In a hand-pumped floor jack this body turns a plunger's strokes into ram pressure, traps the oil, limits it to 90 MPa and lets it back to the reservoir. From the ram's axis at its front face (x forward, y left, z up), it fits between side plates 172 mm apart and pushes back with 143 kN on two 8 mm thick pads of S355 inside them, whose front edges stand at x -22 from z -36 to 56. The links that the ram pulls lean up to 4.5 degrees off its axis: with the rated load they put 100 kN along the ram and 8 kN down across its end at mid stroke, at x 225, and 5 kN up across it at the top. An M10 screw enters each end at x -11, z -1. On the axis it takes a cylinder (M58 × 1.5, 55 mm pilot) and a 75 mm reservoir tube. From above come a 10 mm plunger at x -39, y 53, whose head stops at z 44; an M12 × 1 left-hand release stem at x -32, y 0; and 8 mm spring posts at x -9, y ±26. Yearly number: 20,000.

One body with all valves in it has the fewest joints to leak at 90 MPa. It is forged from 42CrMo4 and cooled in air, which gives a yield of about 480 MPa without further heat treatment. The forging is 50 mm thick, with a round collar 12 mm further forward for the reservoir's seal.

Its ends are cut back behind x -22, so the front parts bear on the pads: 71.5 kN on 8 by about 75 mm is 119 MPa on average. At mid stroke, though, the leaning links make the thrust pass 247 mm × tan 4.5° = 19 mm below the axis, some 13 mm above the lower end of the contact. Only about 38 mm of each pad then bears, and the pressure at its lower end is 2 × 50 kN / (8 × 38 mm) = 330 MPa at the rated load, and 470 MPa if the overload valve opens there. The block just bears that, but S355 yields at 355 MPa: the pads must be made of S700MC instead.

All passages are straight drillings from outside, none deeper than ten diameters. An 8 mm gallery, drilled from both ends at z -12, joins the pump, the check valves and the overload valve; a ball and a set screw shut each end. Suction and delivery balls, 9 and 13 mm, share one stepped bore from the top. The pump's bore runs 72 mm deep to guide the plunger, with a seal groove 8 mm down. Top and ends are milled.

The part in FreeCAD (millimetres):

```python
"""Valve block."""

import FreeCAD as App
import Part
from FreeCAD import Vector
from math import radians, sin, tan

SIDES = (-1, 1)  # near, far
INSIDE, PLATE_T = 86, 8
YOKE_X = -97
PAD_X, PAD_Y = -107, INSIDE - PLATE_T  # where the thrust pads meet the block
SCREW_X = -96
SCREW_Z = 53
POST_D = 8
POST_Y = 26
POST_X = (-9, 4)
POST_IN = (16, 15)
BLOCK_X, RAM_Z, BLOCK_T, TOP = -85, 54, 50, 44  # BLOCK_X and RAM_Z place this part's origin in the jack (x from the lift arm's pivot, z from the floor), where YOKE_X, PAD_X, SCREW_X and SCREW_Z are measured too
BLOCK = [(INSIDE + 4, TOP + 4, 8), (INSIDE + 4, -34, 8), (62, -39, 20)]  # half of the forging, at its parting
COLLAR_D, COLLAR_H, POCKET, POCKET_AT, REBATE_Y = 91, 12, (26, 40, 21), (60, 10), PAD_Y - 0.5
FLOOR, RECESS, PILOT_D, PILOT_L = -21, 4, 55, 10
CYLINDER_D = 58
FINE = 1.5
THREAD_CORE = CYLINDER_D - 1.08 * FINE
TANK_D = 75
PUMP_AT, CHECK_AT, OVERLOAD_AT = (-39, 53), (-36, 24), (-37, -26)
PLUNGER_D = 10
PLUNGER_OUT = 70
GLAND_GROOVE_D = 13.2
GLAND_GROOVE = (8, 12)
GALLERY_D, GALLERY_AT, DRAIN_X, RELEASE_AT, PASSAGE, STRAINER_D, STRAINER_L = 8, (-37, -12), -33, 4.5, 5, 6, 10
SUCTION_AT, DELIVERY_AT, DRAIN_AT = (22, -25.5), (18, -2), (-30.5, 14)
SUCTION_SEAT, DELIVERY_SEAT = (10.2, 61, 7), (14.5, 49, 10.2)  # chamber, its depth, the hole under it
RELEASE_SEAT, OVERLOAD_PORT, GALLERY_SEAT = (11, 33, 4), (12.5, 43, 7), (10.5, 16, GALLERY_D)
GLAND_IN = 12
STEM_THREAD = 12
STEM_PITCH = 1
MODULE = 4
DRIVEN_TEETH = 10
RELEASE_X = YOKE_X - MODULE * DRIVEN_TEETH / 2 - BLOCK_X


def cone(d, small=0):
    """Depth of a drill's 118 degree point between two diameters."""
    return (d - small) / 2 / tan(radians(59))


DOWN = (0, 0, -1)
BACK = (-1, 0, 0)


def hole(at, along, d, depth, **more):
    """A drilled hole; more: tap, pitch, tap_depth, ream."""
    return dict(at=at, along=along, d=d, depth=depth, **more)


def in_line(at, along, *steps, **thread):
    """Ever smaller holes (diameter, depth from the face); the first is tapped."""
    return [hole(at, along, *steps[0], **thread), *[hole(at, along, *step) for step in steps[1:]]]


def gallery(x, z, side, end):
    """A cross drilling from the block's side to end, measured from the middle; a ball and a screw shut it."""
    return in_line((x, side * REBATE_Y, z), (0, -side, 0), GALLERY_SEAT[:2], (GALLERY_D, REBATE_Y - end), tap=12, pitch=FINE, tap_depth=13)


GALLERIES = [(*GALLERY_AT, 1, -1), (*GALLERY_AT, -1, -1),  # pump, check valves and overload valve, drilled from both sides
             (DRAIN_X, DRAIN_AT[1], -1, 5)]  # release and overload valves to the return
PUMP_BORE = hole((*PUMP_AT, TOP), DOWN, PLUNGER_D - 0.2, PLUNGER_OUT + 2, ream=PLUNGER_D)
BLOCK_HOLES = [  # no drill reaches further than ten times its diameter from the face where its chuck stops
    *[h for g in GALLERIES for h in gallery(*g)],
    *in_line((*CHECK_AT, TOP), DOWN, DELIVERY_SEAT[:2], SUCTION_SEAT[:2], (SUCTION_SEAT[2], TOP - SUCTION_AT[1]), tap=16, pitch=FINE, tap_depth=15),
    hole((RELEASE_X, 0, TOP), DOWN, 14.5, GLAND_IN + 3.5, tap=16, pitch=FINE, tap_depth=GLAND_IN + 1),
    *in_line((RELEASE_X, 0, TOP), DOWN, RELEASE_SEAT[:2], (RELEASE_SEAT[2], TOP - RELEASE_AT), tap=STEM_THREAD, pitch=STEM_PITCH, tap_depth=27.5, left=True),
    hole((*OVERLOAD_AT, TOP), DOWN, *OVERLOAD_PORT[:2], tap=14, pitch=FINE, tap_depth=25.5),
    hole((*OVERLOAD_AT, TOP), DOWN, OVERLOAD_PORT[2], TOP - GALLERY_AT[1] + 2, tap=8, pitch=1, tap_depth=56),
    hole((RECESS, *SUCTION_AT), BACK, PASSAGE, RECESS - CHECK_AT[0] + 1, tap=STRAINER_D, tap_depth=STRAINER_L + 2),  # suction
    hole((RECESS, *DRAIN_AT), BACK, PASSAGE, RECESS - DRAIN_X),  # return to the reservoir
    hole((FLOOR, *DELIVERY_AT), BACK, PASSAGE, FLOOR - CHECK_AT[0]),  # delivery to the cylinder
    hole((FLOOR, 0, RELEASE_AT), BACK, RELEASE_SEAT[2] - 0.5, FLOOR - RELEASE_X),  # cylinder to the release valve
    *[hole((POST_X[0], s * POST_Y, TOP), DOWN, POST_D, POST_IN[0] + 1) for s in SIDES],
    *[hole((SCREW_X - BLOCK_X, s * INSIDE, SCREW_Z - RAM_Z), (0, -s, 0), 8.5, 22, tap=10, tap_depth=19) for s in SIDES],
]


def outline(corners, z=0, inset=0):
    """A wire at height z through corners (x, y) or (x, y, radius); inset shrinks one whose corners are all round."""
    runs = []
    for i, (x, y, *radius) in enumerate(corners):
        corner = Vector(x, y, z)
        if not radius:
            runs.append([corner])
            continue
        r = radius[0]
        before, after = corners[i - 1], corners[(i + 1) % len(corners)]
        u = (Vector(before[0], before[1], z) - corner).normalize()
        v = (Vector(after[0], after[1], z) - corner).normalize()
        half = u.getAngle(v) / 2
        inward = (u + v).normalize()
        centre = corner + inward * (r / sin(half))
        arc = [corner + u * (r / tan(half)), centre - inward * r, corner + v * (r / tan(half))]
        runs.append([centre + (p - centre) * ((r - inset) / r) for p in arc])
    edges = []
    for i, run in enumerate(runs):
        if len(run) == 3:
            edges.append(Part.Arc(*run).toShape())
        edges.append(Part.LineSegment(run[-1], runs[(i + 1) % len(runs)][0]).toShape())
    return Part.Wire(edges)


def stepped(start, *steps):
    """Revolves steps (diameter, up to z), or cones (diameter, up to z, diameter there), about z."""
    points = [(0, start)]
    for d, z, *end in steps:
        points += [(d / 2, points[-1][1]), ((end[0] if end else d) / 2, z)]
    points = list(dict.fromkeys([*points, (0, points[-1][1])]))
    profile = Part.makePolygon([Vector(x, 0, z) for x, z in points + points[:1]])
    return Part.Face(profile).revolve(Vector(0, 0, 0), Vector(0, 0, 1), 360)


def drill(body, holes):
    for h in holes:
        steps = [(h.get("ream", h["d"]), h["depth"]), (h["d"], h["depth"] + cone(h["d"]), 0)]
        if "tap" in h:
            steps = [(h["tap"], h["tap_depth"]), *steps]
        bit = stepped(0, *steps)
        bit.Placement = App.Placement(Vector(*h["at"]), App.Rotation(Vector(-1, 0, 1), Vector(0, 0, 0), Vector(*h["along"]), "ZXY"))
        body = body.cut(bit).removeSplitter()
    return body


def edges_at(shape, x):
    """Edges centred on the plane at x."""
    return [e for e in shape.Edges if abs(e.CenterOfMass.x - x) < 1e-3]


def block_forging():
    r, half = COLLAR_D / 2, BLOCK_T / 2
    upright = App.Rotation(Vector(1, 1, 1), 120)  # turns x to y, y to z and z to x
    corners = BLOCK[::-1] + [(-y, z, r) for y, z, r in BLOCK]
    draft = half * tan(radians(5))
    forging = Part.makeLoft([outline(corners, -half, draft), outline(corners), outline(corners, half, draft)], True, True)
    forging.Placement = App.Placement(Vector(-half, 0, 0), upright)
    w, h, depth = POCKET
    for s in SIDES:
        y, z = s * POCKET_AT[0], POCKET_AT[1]
        corners = [(y + i * w / 2, z + j * h / 2, 9) for i, j in ((-1, -1), (1, -1), (1, 1), (-1, 1))]
        pocket = Part.makeLoft([outline(corners, -depth, depth * tan(radians(7))), outline(corners)], True, True)
        pocket.Placement = App.Placement(Vector(0, 0, 0), upright)
        forging = forging.cut(pocket)
    forging = forging.makeFillet(5, edges_at(forging, -depth))
    forging = forging.makeFillet(2.5, edges_at(forging, -BLOCK_T) + edges_at(forging, 0))
    # the collar that takes cylinder and reservoir
    profile = outline([(-BLOCK_T, 0), (-BLOCK_T, r - 7, 3), (-half, r), (COLLAR_H, r - (half + COLLAR_H) * tan(radians(5)), 2), (COLLAR_H, 0)])
    collar = Part.Face(profile).revolve(Vector(0, 0, 0), Vector(1, 0, 0), 360)
    return forging.fuse(collar).removeSplitter()


TANK_GROOVES = (79, RECESS + 2, RECESS + 5.2), (68, 3.5, 7)  # the first is in the block, for the reservoir's O-ring 74 x 2.5; the second belongs to the nut at the reservoir's other end


def bored_block():
    seat = stepped(FLOOR, (PILOT_D, FLOOR + PILOT_L - 2), (PILOT_D, FLOOR + PILOT_L, THREAD_CORE), (CYLINDER_D + 0.6, FLOOR + PILOT_L + 2.5),
                   (CYLINDER_D, RECESS), (TANK_D + 0.4, TANK_GROOVES[0][1]), TANK_GROOVES[0][::2], (TANK_D + 0.4, COLLAR_H))
    seat.Placement = App.Placement(Vector(0, 0, 0), App.Rotation(Vector(0, 1, 0), 90))
    # top and ends are milled
    milled = Part.makeBox(4 * BLOCK_T, 2 * INSIDE, 3 * TOP, Vector(-2 * BLOCK_T, -INSIDE, -2 * TOP))
    body = block_forging().common(milled)
    # rebates for the thrust pads
    for s in SIDES:
        corner = Vector(PAD_X - BLOCK_X - BLOCK_T, s * (REBATE_Y + 10) - 10, -1.5 * TOP)
        body = body.cut(Part.makeBox(BLOCK_T, 20, 3 * TOP, corner))
    return body.cut(seat)


block = drill(bored_block(), [PUMP_BORE, *BLOCK_HOLES])
# for the plunger's seal
groove = Part.makeCylinder(GLAND_GROOVE_D / 2, GLAND_GROOVE[1] - GLAND_GROOVE[0], Vector(*PUMP_AT, TOP - GLAND_GROOVE[1]))

result = block.cut(groove)
Part.show(result)
```
